Four identical gears slow a pool cleaner's turbine down for its steering, each stage by three to one. That makes 120,000 a year, so keep them cheap.

They sit alternately on two fixed 5 mm stainless shafts, 25 mm apart, and each drives the next. The first is driven by a 10-tooth pinion, module 1.25, 20°, shifted out by 0.3 module; the fourth drives a 30-tooth gear 4 mm wide. On each shaft the gears follow one another every 10.2 mm, and the two rows are offset by 5 mm. Neighbours on a shaft may touch end to end.

The first turns at 200 rpm with next to no load. The fourth carries up to 0.2 N m, at 7 rpm. Sandy, chlorinated water gets everywhere, and there is no grease.

Three to one at 25 mm centres gives 30 teeth driven and 10 driving, on one compound gear. Acetal runs on wet steel without grease, and the gear comes finished from the mould.

The gear is 10 mm long: 4 mm of large row and 6 mm of small. Ten teeth would be undercut, so they are shifted outward by 0.3 module and the thirty inward by as much, which keeps the centre distance. Stub teeth and 0.3 mm of backlash let sand through.

The fourth gear's pinion carries 0.2 N m / 6.25 mm = 32 N. Over 4 mm of face, with a form factor of 0.25, that is about 26 MPa, which acetal bears at this speed.

Two core pins meet in the bore at the step between the rows, its tightest place at 5.2 mm. A groove thins the large row's web to 2.4 mm. The gate lies in a 0.6 mm pocket, so its stub can't rub on the next gear.

CAD program (FreeCAD, mm):

```python
"""Reduction gear."""

import FreeCAD as App
import Part
from FreeCAD import Vector
from math import acos, cos, pi, radians, sin, tan

WALL = 2.4
RIB = 2.0
DRAFT = 0.7  # degrees
CORNER = WALL / 2
GAP = 0.3  # between pieces that pass each other
LEAD_IN = 0.5
GATE_POCKET_WIDE, GATE_POCKET_DEEP = 3, 0.6  # in running faces, so that the gate's stub clears the neighbour
MODULE, PRESSURE_ANGLE, BACKLASH, SHIFT = 1.25, 20, 0.3, 0.3
STUB_FORM = (0.85, 1.15)
TURBINE_TEETH = 10
STACK_TEETH = 30
STACK_DISC = 4
STACK_LONG = 10
PIN_D = 5
HUB_R = 4.8
BORE_R = PIN_D / 2 + 0.1


def lean(length, draft=DRAFT):
    """What a drafted face gives way over that length."""
    return abs(length) * tan(radians(draft))


def turned(*points):
    """An outline in r, z, turned about z."""
    profile = [Vector(r, 0, z) for r, z in points]
    face = Part.Face(Part.makePolygon(profile + profile[:1]))
    return face.revolve(Vector(0, 0, 0), Vector(0, 0, 1), 360)


def gear_outline(teeth, shift=0, form=STUB_FORM):
    """Involute teeth, the first on +x."""
    angle = radians(PRESSURE_ANGLE)
    pitch = MODULE * teeth / 2
    base = pitch * cos(angle)
    addendum, dedendum = form
    tip, root = pitch + MODULE * (shift + addendum), pitch + MODULE * (shift - dedendum)
    thick = MODULE * (pi / 2 + 2 * shift * tan(angle)) - BACKLASH / 2

    def flank(r, tooth, side):
        roll = acos(min(base / r, 1))
        half = thick / (2 * pitch) + tan(angle) - angle - tan(roll) + roll
        turn = 2 * pi * tooth / teeth + side * half
        return Vector(r * cos(turn), r * sin(turn), 0)

    edges = []
    for k in range(teeth):
        root_1, foot_1, middle_1, tip_1 = [flank(r, k, -1) for r in (root, base, (base + tip) / 2, tip)]
        root_2, foot_2, middle_2, tip_2 = [flank(r, k, 1) for r in (root, base, (base + tip) / 2, tip)]
        edges += [
            Part.makeLine(root_1, foot_1),
            Part.Arc(foot_1, middle_1, tip_1).toShape(),
            Part.makeLine(tip_1, tip_2),
            Part.Arc(tip_2, middle_2, foot_2).toShape(),
            Part.makeLine(foot_2, root_2),
            Part.makeLine(root_2, flank(root, (k + 1) % teeth, -1)),
        ]
    return Part.Face(Part.Wire(edges))


def gear_bore(long, waist, r=BORE_R):
    """Two core pins meet at its narrowest, where the gear is loaded; each end has a lead-in."""
    near, far = r + lean(waist), r + lean(long - waist)
    return turned((0, 0), (near + LEAD_IN, 0), (near, LEAD_IN), (r, waist), (far, long - LEAD_IN), (far + LEAD_IN, long), (0, long))


def root_radius(teeth, shift=0, form=STUB_FORM):
    return MODULE * (teeth / 2 + shift - form[1])


def groove(inner_r, outer_r, deep):
    """A ring that is cored out of a gear's back."""
    ring = turned((inner_r - 0.1, 0), (outer_r, 0), (outer_r - lean(deep), deep), (inner_r - 0.1 + lean(deep), deep))
    floor_edges = [e for e in ring.Edges if e.BoundBox.ZMin > deep / 2]
    return ring.makeFillet(min(CORNER, 0.4 * (outer_r - inner_r)), floor_edges)


STACK_WEB_R = root_radius(STACK_TEETH, -SHIFT) - RIB


def compound_gear(pinion_teeth, shift):
    disc = gear_outline(STACK_TEETH, -SHIFT).extrude(Vector(0, 0, STACK_DISC))
    pinion = gear_outline(pinion_teeth, shift).extrude(Vector(0, 0, STACK_LONG - STACK_DISC))
    gear = disc.fuse(pinion.translated(Vector(0, 0, STACK_DISC))).removeSplitter()
    gear = gear.cut(groove(HUB_R, STACK_WEB_R, STACK_DISC - WALL))
    # The gate lies in a pocket of the rim, where nothing rubs on it.
    gate_r = GATE_POCKET_WIDE / 2
    gear = gear.cut(Part.makeCone(gate_r, gate_r - lean(GATE_POCKET_DEEP, 20), GATE_POCKET_DEEP, Vector(STACK_WEB_R + GAP, 0, 0)))
    return gear.cut(gear_bore(STACK_LONG, STACK_DISC))


result = compound_gear(TURBINE_TEETH, SHIFT)
Part.show(result)
```
